Carries motor, sensor and gears outdoors; sheds 2.5 W. Datum: underside's centre, x to the output, z up, mm. Covers 40 x 20, R1.7, meet it at z 3 and 25, over 0.7 cord rings inside M2 screws at (±17.3, ±7.75), on top also (3.5, ±8.2). Motor: 17 x 16.5, front face z 21.5, axis x -7.75, M1.6 holes at y ±5.5, nose 4.8 x 1, pinion 4.1 across to z 26.6. Potentiometer: face z 21.5, axis x 10.4, nose 4.95, M1.6 screws at y ±6.25, shaft 3. Output bearing: bore 6, z 26.7 to 29.2, same axis. Gear pins, 2 m6: x 0.2 from z 22.8; x -8.2 from z 28.4, under a gear hollowed 8 wide to z 30.75. First wheel: 13 across, x 0.2, z 25.25 to 26.25. Driver board: 16.9 wide, x -18.45 to 16.8, z 4 to 4.8, its corners cut to pass inside the screws. Three 1.3 wires leave at x 20, z 5.25, in a rubber neck 6.3 wide and 4 high, to be squeezed by 0.3 each way. 5,000 yearly.

Heat and gear centres both favour one solid piece, so I mill it from 6061-T6 in two set-ups, with a 3.5 mm deck between motor and gears. The motor's bore is 17.04 mm. Seven grooves, 0.8 mm wide, add cooling surface; along the sides they are 0.4 mm deep and leave 1.08 mm of wall.

On the deck, a 5.99 mm post carries the bearing, and its 3.3 mm bore lets the sensor's shaft through. A hood 7.2 mm across covers the motor pinion and holds the end pin, with 0.4 mm of air to the gear round it. A raised register centres the top cover and is cut away round the first wheel. The pins press into 1.984 mm holes down to vented floors, which set their height.

The weak spot is where grooves pass the M2 threads: 0.35 to 0.4 mm remains outside them.

CAD program (CadQuery, mm):

```python
"""Middle case."""

import math
import cadquery as cq

LENGTH, WIDTH, CORNER_R = 40, 20, 1.7
LOWER_SEAM, UPPER_SEAM, TOP = 3, 25, 38.4
OUTPUT_X = 10.4
SCREW_X, SCREW_Y = 17.3, 7.75
SIDE_SCREW_X, SIDE_SCREW_Y = 3.5, 8.2
SCREW_D = 2
HEAD_H = 2
TOP_SCREW_L, BOTTOM_SCREW_L = 16, 5
THREAD_SPARE = 0.7  # thread beyond a screw's tip
CORNER_SCREWS = [(sx * SCREW_X, sy * SCREW_Y) for sx in (-1, 1) for sy in (-1, 1)]
SIDE_SCREWS = [(SIDE_SCREW_X, sy * SIDE_SCREW_Y) for sy in (-1, 1)]
TOP_SCREWS = CORNER_SCREWS + SIDE_SCREWS
SEAL_X, SEAL_Y, SEAL_TO_SCREW, SEAL_R = 19.1, 9.1, 1.8, 3.7
GLAND_W = 0.9
GLAND_H = 0.52
REGISTER_RELIEF = 0.25  # the register centres the cover round the output; at the motor end it stands back, and only its sides touch
LEAD_IN = 0.3
GROOVES, GROOVE_W, GROOVE_PITCH = 7, 0.8, 2.15
GROOVE_SIDE_DEPTH, GROOVE_CORNER_DEPTH, GROOVE_END_DEPTH, GROOVE_SIDE_L, GROOVE_R = 0.4, 1.05, 0.9, 23, 1.5
GROOVE_Z = [(LOWER_SEAM + UPPER_SEAM) / 2 + (k - (GROOVES - 1) / 2) * GROOVE_PITCH for k in range(GROOVES)]
DECK_UNDER, REGISTER_TOP, HOOD_TOP, HOOD_D = 21.5, 26, 30.5, 7.2
WHEEL_ROOM_D, GAP_FROM, GAP_TO = 13.4, -4, 5.4  # the register is open round the first wheel
MOUTH_TOP, CHANNEL_W, SENSOR_ROOM_D, MOTOR_BORE = 6.7, 12, 16.2, 17.04
NOSE_HOLE_D, PINION_ROOM_TOP, SENSOR_PILOT_H = 5, 27, 1.7
POST_D, POST_BORE, POST_PLAY, NOTCH_W = 6.9, 3.3, 0.01, 6
STAGE_1 = (0.3, 11, 42, 0.35, 0.02)
STAGE_3 = (0.4, 11, 31, 0.35, 0.01)
STAGE_4 = (0.4, 13, 38, 0.3, 0.01)
PRESS_BORE = 1.984
MIDDLE_PIN_Z = 22.8
END_PIN_Z = 28.4
VENT_D = 1.25
BREAK = 0.15
OUTPUT_Z = 26.7
BEARING_BORE = 6
BEARING_W = 2.5
MOTOR_SCREW_Y = 5.5
SMALL_SCREW_D = 1.6
SMALL_CLEAR, SMALL_SINK_D, MOTOR_SCREW_Z = 1.8, 3.5, 23.5
POT_EAR_Y = 6.25


def centres(stage):
    return stage[0] * (stage[1] + stage[2]) / 2


MIDDLE_X = OUTPUT_X - centres(STAGE_4)
END_X = MIDDLE_X - centres(STAGE_3)
MOTOR_X = MIDDLE_X - centres(STAGE_1)
SEAT_Z = TOP - HEAD_H
MOTOR_SCREWS = [(MOTOR_X, sy * MOTOR_SCREW_Y) for sy in (-1, 1)]
POT_SCREWS = [(OUTPUT_X, sy * POT_EAR_Y) for sy in (-1, 1)]
TOP_THREAD_L = TOP_SCREW_L - (SEAT_Z - UPPER_SEAM) + THREAD_SPARE
BOTTOM_THREAD_L = BOTTOM_SCREW_L - (LOWER_SEAM - HEAD_H) + THREAD_SPARE
MOUTH_INSET = GLAND_W / 2
POST_TOP = OUTPUT_Z + BEARING_W


def level(z):
    return cq.Workplane("XY", origin=(0, 0, z))


def rounded_polygon(corners):
    """A polygon from (x, y, radius) corners."""
    points = [(x, y) for x, y, _ in corners]
    shape = cq.Sketch().polygon(points + points[:1])
    for x, y, radius in corners:
        if radius:
            shape.reset().vertices(cq.selectors.NearestToPointSelector((x, y, 0))).fillet(radius)
    return shape.reset()


def seal_outline(inset=0.0, side_screws=False, short=0.0):
    """The seal line, moved inward by inset, and by short more at the motor end: an octagon that dips round the side screws in the upper joint."""
    x, y, keep, radius = SEAL_X - inset, SEAL_Y - inset, SEAL_TO_SCREW + inset, SEAL_R - inset
    slant = SCREW_X + SCREW_Y - keep * math.sqrt(2)
    dip = SIDE_SCREW_Y - keep * math.sqrt(2)
    notch = [(SIDE_SCREW_X + y - dip, y, radius), (SIDE_SCREW_X, dip, keep), (SIDE_SCREW_X - y + dip, y, radius)] if side_screws else []
    half = [(x, slant - x, radius), (slant - y, y, radius), *notch, (y - slant + short, y, radius), (short - x, slant - x, radius)]
    return rounded_polygon(half + [(u, -v, r) for u, v, r in reversed(half)])


def groove_floor():
    """The floor of the cooling grooves: shallow along the sides, deeper round the ends."""
    x = LENGTH / 2 - GROOVE_END_DEPTH
    corner, side = WIDTH / 2 - GROOVE_CORNER_DEPTH, WIDTH / 2 - GROOVE_SIDE_DEPTH
    half = [(x, corner, GROOVE_R), (GROOVE_SIDE_L / 2, side, 0), (-GROOVE_SIDE_L / 2, side, 0), (-x, corner, GROOVE_R)]
    return rounded_polygon(half + [(u, -v, r) for u, v, r in reversed(half)])


def register_gap():
    """What is cut from the register and the hood to let the first wheel down."""
    height = HOOD_TOP - UPPER_SEAM
    wheel_room = level(UPPER_SEAM).moveTo(MIDDLE_X, 0).circle(WHEEL_ROOM_D / 2).extrude(height)
    return level(UPPER_SEAM).moveTo((GAP_FROM + GAP_TO) / 2, 0).rect(GAP_TO - GAP_FROM, WIDTH).extrude(height).union(wheel_room)


def case_cavity():
    """The motor's bore and the sensor's room, with a channel between them."""
    height = DECK_UNDER - LOWER_SEAM
    motor = level(LOWER_SEAM).moveTo(MOTOR_X, 0).circle(MOTOR_BORE / 2).extrude(height)
    sensor = level(LOWER_SEAM).moveTo(OUTPUT_X, 0).circle(SENSOR_ROOM_D / 2).extrude(height)
    channel = level(LOWER_SEAM).moveTo((MOTOR_X + OUTPUT_X) / 2, 0).rect(OUTPUT_X - MOTOR_X, CHANNEL_W).extrude(height)
    return motor.union(sensor).union(channel)


deck = (
    level(UPPER_SEAM)
    .placeSketch(seal_outline(MOUTH_INSET, True, REGISTER_RELIEF))
    .extrude(REGISTER_TOP - UPPER_SEAM)
    .faces(">Z")
    .edges()
    .chamfer(LEAD_IN)
    .union(level(REGISTER_TOP).moveTo(END_X, 0).circle(HOOD_D / 2).extrude(HOOD_TOP - REGISTER_TOP))
    .cut(register_gap())
)

case = (
    level(LOWER_SEAM)
    .box(LENGTH, WIDTH, UPPER_SEAM - LOWER_SEAM, centered=(True, True, False))
    .edges("|Z")
    .fillet(CORNER_R)
)
groove = (
    cq.Workplane("XY")
    .box(LENGTH, WIDTH, GROOVE_W)
    .cut(cq.Workplane("XY").placeSketch(groove_floor()).extrude(GROOVE_W / 2, both=True))
)
for z in GROOVE_Z:
    case = case.cut(groove.translate((0, 0, z)))

# upper O-ring groove, register and hood
gland = (
    level(UPPER_SEAM - GLAND_H)
    .placeSketch(seal_outline(-MOUTH_INSET, True))
    .extrude(GLAND_H)
    .cut(level(UPPER_SEAM - GLAND_H).placeSketch(seal_outline(MOUTH_INSET, True)).extrude(GLAND_H))
)
case = case.cut(gland).union(deck)

# post for the lower bearing
post = (
    level(REGISTER_TOP)
    .moveTo(OUTPUT_X, 0)
    .circle((BEARING_BORE - POST_PLAY) / 2)
    .extrude(POST_TOP - REGISTER_TOP)
    .faces(">Z")
    .edges()
    .chamfer(LEAD_IN)
    .union(level(REGISTER_TOP).moveTo(OUTPUT_X, 0).circle(POST_D / 2).extrude(OUTPUT_Z - REGISTER_TOP))
)
case = case.union(post)

# from below: O-ring rebate, board room, lead notch, motor and sensor
case = (
    case.cut(level(LOWER_SEAM).placeSketch(seal_outline(-MOUTH_INSET)).extrude(GLAND_H))
    .cut(level(LOWER_SEAM).placeSketch(seal_outline(MOUTH_INSET)).extrude(MOUTH_TOP - LOWER_SEAM))
    .cut(level(LOWER_SEAM).box(LENGTH, NOTCH_W, MOUTH_TOP - LOWER_SEAM, centered=(False, True, False)))
    .cut(case_cavity())
    .cut(level(DECK_UNDER).moveTo(MOTOR_X, 0).circle(NOSE_HOLE_D / 2).extrude(PINION_ROOM_TOP - DECK_UNDER))
    .cut(level(DECK_UNDER).moveTo(OUTPUT_X, 0).circle(NOSE_HOLE_D / 2).extrude(SENSOR_PILOT_H))
    .cut(level(DECK_UNDER).moveTo(OUTPUT_X, 0).circle(POST_BORE / 2).extrude(POST_TOP - DECK_UNDER))
)

# each gear pin stands on a vented floor
for x, top, floor, under in ((MIDDLE_X, UPPER_SEAM, MIDDLE_PIN_Z, DECK_UNDER), (END_X, HOOD_TOP, END_PIN_Z, PINION_ROOM_TOP)):
    case = (
        case.copyWorkplane(level(top))
        .pushPoints([(x, 0)])
        .cskHole(PRESS_BORE, PRESS_BORE + 2 * BREAK, 90, top - floor)
        .copyWorkplane(level(top))
        .pushPoints([(x, 0)])
        .hole(VENT_D, top - under)
    )

# screws
case = (
    case.copyWorkplane(level(REGISTER_TOP))
    .pushPoints(MOTOR_SCREWS)
    .cboreHole(SMALL_CLEAR, SMALL_SINK_D, REGISTER_TOP - MOTOR_SCREW_Z, REGISTER_TOP - DECK_UNDER)
    .copyWorkplane(level(REGISTER_TOP))
    .pushPoints(POT_SCREWS)
    .hole(SMALL_SCREW_D, REGISTER_TOP - DECK_UNDER)
    .copyWorkplane(level(UPPER_SEAM))
    .pushPoints(TOP_SCREWS)
    .hole(SCREW_D, TOP_THREAD_L)
    .cut(level(LOWER_SEAM).pushPoints(CORNER_SCREWS).circle(SCREW_D / 2).extrude(BOTTOM_THREAD_L))
)

result = case
```
